Design one sheet from which we can stack the whole rotor core of a servomotor, 96 mm long. At 0.5 mm a sheet and 6,000 motors a year that is 1,152,000 pieces.

Everything is measured from the shaft axis. The shaft's seat is 45.03 mm, with a knurl that carries the torque. On the outside go eight poles of glued magnet tiles, each spanning 38° with an inner radius of 52.55 mm. Something must set their angle to about 0.1 mm, since the glue alone won't.

To stop cogging, the core has four equal rows, each turned 1.25° further than the last. They are stacked on a 45 mm mandrel with a single key 14 mm wide, so the sheet itself must provide the four positions. The finished core should need little balancing, and low inertia is welcome. It turns at up to 3,000 rpm.

One sheet shape in this quantity means one progressive die, in M400-50A, 0.5 mm thick.

The four rows are solved with four keyways, each 14.04 mm wide, about a quarter turn apart. Each is shifted by its own row's skew, from -1.875° to +1.875°. The operator turns each row to the next keyway, and the 1.25° step follows. On the shaft all four stay empty, and so nearly balance each other. A 3 mm hole on a 60 mm circle tells them apart.

The outside is 105 mm across, which leaves 0.05 mm under the tiles for glue. Eight ribs, 6.2 mm wide and 1 mm high, fill the 7° between poles and set the tiles within about 0.1 mm.

Eight 10 mm holes on an 82 mm circle save mass. They lie on the pole centres, where the flux parts to both sides and the yoke carries least.

The model, in CadQuery:

```python
"""Rotor lamination."""

import math
import cadquery as cq

SHEET = 0.5
CORE_D = 105
CORE_BORE = 45
CORE_HOLE_D = 10
CORE_HOLE_CIRCLE = 82
CORE_KEYWAY = (14, 3.8)  # width and depth, for the stacking mandrel; on the shaft all four stay empty and balance each other
INDEX_HOLE = (3, 60)  # diameter and circle: it tells a sheet's four keyways apart
POLES = 8
ROWS = 4
SKEW = 1.25
POLE_RIB = (6.2, 1)  # width and height: a rib between two poles sets their tiles within 0.1


def skew(row):
    return (row - (ROWS - 1) / 2) * SKEW


def row_turn(row):
    """Each row of sheets sits on the stacking mandrel by a keyway of its own, which gives it its skew; the four are bonded as one core."""
    return 360 * row / ROWS + skew(row)


def core_keyway(row):
    width, bottom, top = CORE_KEYWAY[0] + 0.04, CORE_BORE / 2 - 3, CORE_BORE / 2 + CORE_KEYWAY[1]
    return (
        cq.Workplane("XY")
        .box(width, top - bottom, SHEET, centered=(True, False, False))
        .edges("|Z and >Y")
        .fillet(0.4)
        .translate((0, bottom, 0))
        .rotate((0, 0, 0), (0, 0, 1), -row_turn(row))
    )


def pole_rib(pole, foot=CORE_D / 2 - 1):
    tip = CORE_D / 2 + POLE_RIB[1]
    return (
        cq.Workplane("XY")
        .box(tip - foot, POLE_RIB[0], SHEET, centered=(False, True, False))
        .edges("|Z and >X")
        .fillet(0.3)
        .translate((foot, 0, 0))
        .rotate((0, 0, 0), (0, 0, 1), 360 * (pole + 0.5) / POLES)
    )


INDEX = (INDEX_HOLE[1] / 2 * math.cos(math.radians(45)), INDEX_HOLE[1] / 2 * math.sin(math.radians(45)))

lamination = cq.Workplane("XY").circle(CORE_D / 2).circle(CORE_BORE / 2).extrude(SHEET)
for pole in range(POLES):
    lamination = lamination.union(pole_rib(pole))
for row in range(ROWS):
    lamination = lamination.cut(core_keyway(row))

lamination = (
    lamination.faces(">Z")
    .workplane(origin=(0, 0, SHEET))
    .polarArray(CORE_HOLE_CIRCLE / 2, 0, 360, POLES)
    .hole(CORE_HOLE_D)
    .faces(">Z")
    .workplane(origin=(0, 0, SHEET))
    .pushPoints([INDEX])
    .hole(INDEX_HOLE[0])
)

result = lamination
```
